In the shock absorber of a prosthetic shin, a 40 mm aluminium shaft both sinks by 8 mm and twists by 10 degrees each way. Two of these parts, on opposite sides of the shaft, pass the twist to polyurethane pads in pockets of the housing. The pockets reach out to 25.2 mm from the shaft's axis and are 18 mm high; the pads leave a 9.6 mm gap between them, and must be kept lightly squeezed. Each part stands in a 6 mm hole in the shaft, which is 7.5 mm deep. At rest the hole's axis lies 4.5 mm above the pockets' floor, and the stroke moves it away from the floor. Together they carry 45 Nm at full twist, and rub along the greased pads with every step. Total need is 400 a year.

Each slider takes 45 / (2 × 0.02225) = 1,011 N at full twist, and slides while it does so. A flat-sided head gives the pads an even face: 10 mm wide, which squeezes each pad by 0.2 mm, 8 mm high and 4.5 mm thick. It ends 24.5 mm from the shaft's axis, 0.7 mm short of the pocket's wall in the middle and 0.3 mm at its rounded corners. The height of 8 mm plus the 8 mm stroke fits the 18 mm pocket.

A shank of 6.03 mm is pressed into the shaft. The load acts about 2.25 mm outside the shaft's surface and bends the shank at 107 MPa, within what phosphor bronze bears. Bronze also runs well in grease and does not rust.

The piece is turned from 13 mm round, the smallest whole size that holds the head's corners. Held by its shank, the head is then milled square. That alone would leave sharp edges round the two faces that press on the pads, and they would cut the polyurethane as the head slides under load. So every edge of these two faces is then milled to a radius of 0.5 mm.

The model, in build123d:

```python
"""Slider. Its shank is pressed into the shaft; its head slides in grease along two pads as the shaft strokes.
The origin is the middle of the head's outer face, 24.5 mm from the shaft's axis. Z points in toward that axis, X from pad to pad, and Y along the shaft."""

import math
from typing import NamedTuple
from build123d import *

press = 0.03
stud_l = 12
slider_w = 10
slider_t = 4.5
slider_h = 8
slider_shank_d = 6
slider_edge_r = 0.5
ON = (Align.CENTER, Align.CENTER, Align.MIN)
CUT = Mode.SUBTRACT


def belt(*circles):
    """The outline of a belt round circles (x, y, radius), given anticlockwise; a negative radius is a hollow."""
    spans = []
    for (x0, y0, r0), (x1, y1, r1) in zip(circles, circles[1:] + circles[:1]):
        angle = math.atan2(y1 - y0, x1 - x0) - math.acos((r0 - r1) / math.hypot(x1 - x0, y1 - y0))
        out = Vector(math.cos(angle), math.sin(angle))
        spans.append((Vector(x0, y0) + out * r0, Vector(x1, y1) + out * r1))
    with BuildSketch() as sketch:
        with BuildLine():
            for (start, end), (following, _) in zip(spans, spans[1:] + spans[:1]):
                Line(start, end)
                TangentArc(end, following, tangent=end - start)
        make_face()
    return sketch.sketch


def outline(points, radius=0):
    with BuildSketch() as sketch:
        area = sum(a[0] * b[1] - b[0] * a[1] for a, b in zip(points, [*points[1:], points[0]]))
        Polygon(*(points if area > 0 else points[::-1]), align=None)
        if radius:
            fillet(sketch.vertices(), radius)
    return sketch.sketch


def rectangle(x0, x1, y0, y1, radius=0):
    return outline([(x0, y0), (x1, y0), (x1, y1), (x0, y1)], radius)


def facing(at, way):
    """A place whose Z points along way."""
    return Plane(at, z_dir=way).location


def drilled(at, way, d, depth, sink=0):
    """A flat-bottomed hole from at along way, countersunk to the diameter sink."""
    with Locations(facing(at, way)):
        Cylinder(d / 2, depth, align=ON, mode=CUT)
        if sink:
            Cone(sink / 2, d / 2, (sink - d) / 2, align=ON, mode=CUT)


class Round(NamedTuple):
    """A turned shape about Z. Points are (diameter, z), or (diameter, z, radius of the arc that ends there); bores run from their mouths; grooves are (root diameter, z, width),
    round-bottomed reliefs (root diameter, z, radius)."""
    outside: list
    bores: list = ()
    grooves: list = ()
    recesses: list = ()
    threads: list = ()
    reliefs: list = ()


def shaft(z, *steps, edge=0.4):
    """Outside points from z upward through steps (diameter, z of its end) or (diameter, z of its end, chamfer). Outer corners are chamfered by edge, or by the step's own size; 0 leaves them sharp."""
    points, sizes = [], [0, *(step[0] for step in steps), 0]
    for (d, end, *own), before, after in zip(steps, sizes, sizes[2:]):
        low, high = (min(own[0] if own else edge, (d - other) / 2) for other in (before, after))
        points += [(d - 2 * low, z), (d, z + low)] if low > 0 else [(d, z)]
        points += [(d, end - high), (d - 2 * high, end)] if high > 0 else [(d, end)]
        z = end
    return distinct(points)


def distinct(points):
    return [p for p, before in zip(points, [None, *points]) if before is None or math.dist(p[:2], before[:2]) > 1e-6]


def half_section(points):
    with BuildSketch(Plane.XZ) as sketch:
        with BuildLine():
            loop = distinct([(0, points[0][1]), *points, (0, points[-1][1]), (0, points[0][1])])
            for a, b in zip(loop, loop[1:]):
                ends = (a[0] / 2, a[1]), (b[0] / 2, b[1])
                RadiusArc(*ends, -b[2]) if len(b) > 2 else Line(*ends)
        make_face()
    return sketch.sketch


def turned(shape):
    """Revolves a Round, and cuts its bores and grooves."""
    revolve(half_section(shape.outside), Axis.Z)
    for points in shape.bores:
        revolve(half_section(points), Axis.Z, mode=CUT)
    for d, z, width in shape.grooves:
        revolve(Plane.XZ * rectangle(d / 2, d, z - width / 2, z + width / 2), Axis.Z, mode=CUT)
    for d, z, radius in shape.reliefs:
        revolve(Plane.XZ * belt((d / 2 + radius, z, radius), (d, z, radius)), Axis.Z, mode=CUT)
    for d, z, width in shape.recesses:
        drilled((0, 0, z - width / 2), (0, 0, 1), d, width)


slider_blank = math.ceil(math.hypot(slider_w, slider_h))
slider_round = Round(shaft(0, (slider_blank, slider_t, 0), (slider_shank_d + press, stud_l)))

with BuildPart() as piece:
    turned(slider_round)
    Box(slider_w, slider_h, stud_l, align=ON, mode=Mode.INTERSECT)
    # Round every edge of the two faces that press on the pads, so that they don't cut the polyurethane
    fillet(piece.edges().filter_by(lambda e: abs(abs(e.center().X) - slider_w / 2) < 1e-3), slider_edge_r)

result = piece.part
```
